A pool robot sucks water through a slot in its flat underside. This part closes one short end of the space round the slot, so that the suction works close to the pool floor.

Datum: the line through two 3.5 mm holes, 36 mm apart, in the 3 mm thick underside, which is 16 mm above the pool floor.

- The slot is 40 mm wide and its edge lies 8.5 mm inward of the datum.
- Lips along the slot's long sides end 7.5 mm inward of the datum, and their tabs 8.1 mm at the top and 8.5 mm at the tips, with their outer faces 58 mm apart. The part should span that width.
- A drain flap's recess begins 7.7 mm outward.
- Suction is about 1.1 kPa, pushing inward.
- It must pass over pebbles and tile edges without damage, and leave a few millimetres for the water to enter.
- Chlorinated water up to 35 °C.
- Fitted without tools from below; 80,000 a year.

Pebbles must push it aside and suction must not, which suits a short, soft wall. It is pressed in EPDM, a rubber that stands chlorinated water.

A 58 × 11 × 2 mm strip lies against the underside. From it hang three tabs that reach 12 mm down and leave 4 mm above the pool floor. Slits of 1.2 mm, which widen to 2 mm at the tips, part them, so a pebble bends one tab and the others keep sealing. The tabs thin from 2.2 mm to about 1.4 mm, which also lets them leave the mould. At 1.1 kPa, with a modulus of 5 MPa, their tips move by about half a millimetre.

The tabs hang from the strip's edge toward the slot, with their inner faces 6.7 mm inward of the datum. Each corner beside the long lips' tabs is then open for 1.4 mm at the top and 2.2 mm at the tips, hardly more than a slit. On the outer edge of a 9 mm strip, the tabs would stand 1.5 mm outward of the datum and leave each corner open for about 10 mm; the two openings would let in nearly as much water as the gap under the tabs. The strip is therefore 11 mm wide: it ends 0.5 mm short of the long lips and clears the drain flap's recess by 3.7 mm. The holes also take the part turned round, so the fitter must see that the tabs are toward the slot.

Two plugs fit the 3.5 mm holes. Their barbs are 4.9 mm across and spring out behind the 3 mm wall; the tapered ends lead them through the holes. The barbs are undercuts, but soft rubber strips out of the plate.

The part in build123d (millimetres):

```python
"""Short inlet lip. z = 0 lies against the underside, z points up and y outward, away from the slot; the line through the holes is at y = 0.5."""

from build123d import *

DRAFT = 0.6
FLOOR = 3
LIP_W = 11
LIP_Y = -1  # middle of the strip, which reaches further toward the slot, to 0.5 from the long lips
LIP_T = 2
LIP_H = 12
SHORT_LIP = 58
SHORT_PLUGS = (-18, 18)
PLUG_D = 3.5


def drawn(outline, z0, z1, draft=DRAFT, mode=Mode.ADD):
    """Extrudes an outline from z0 to z1, narrowing by its draft."""
    solid = Solid.extrude(Pos(0, 0, z0) * outline, (0, 0, z1 - z0))
    if draft:
        walls = [f for f in solid.faces() if abs(f.normal_at().Z) < 0.5]
        solid = solid.draft(walls, Plane.XY.offset(z0), draft if z1 > z0 else -draft)
    add(solid, mode=mode)


def oblong(length, width, r=0.0, at=(0, 0)):
    with BuildSketch() as outline:
        with Locations(at):
            RectangleRounded(length, width, r) if r else Rectangle(length, width)
    return outline.face()


def block(length, width, z0, z1, r=0.0, at=(0, 0), draft=DRAFT, mode=Mode.ADD):
    """A drafted pad, rib or pocket, at its full size on z0."""
    drawn(oblong(length, width, r, at), z0, z1, draft, mode)


def turned(*profile, mode=Mode.ADD):
    """Revolves (radius, z) corners about z."""
    add(Solid.revolve(Face(Wire.make_polygon([(r, 0, z) for r, z in profile])), 360, Axis.Z), mode=mode)


def plug(length):
    """A pull-through plug on z = 0, for a wall of that thickness."""
    r = PLUG_D / 2
    turned((0, -0.5), (r, -0.5), (r, length), (r + 0.7, length), (r + 0.7, length + 0.5), (1, length + 3), (0, length + 3))


length = SHORT_LIP
tabs = 3
plugs = SHORT_PLUGS

with BuildPart() as strip:
    block(length, LIP_W, 0, -LIP_T, at=(0, LIP_Y), draft=3)
    for k in range(tabs):  # on the edge toward the slot, to close the corners
        block(length / tabs - 1.2, 2.2, -1, -LIP_H, at=((k + 0.5 - tabs / 2) * length / tabs, LIP_Y - LIP_W / 2 + 1.4), draft=2)
    with Locations(*[(x, 0.5) for x in plugs]):
        plug(FLOOR)

result = strip.part
```
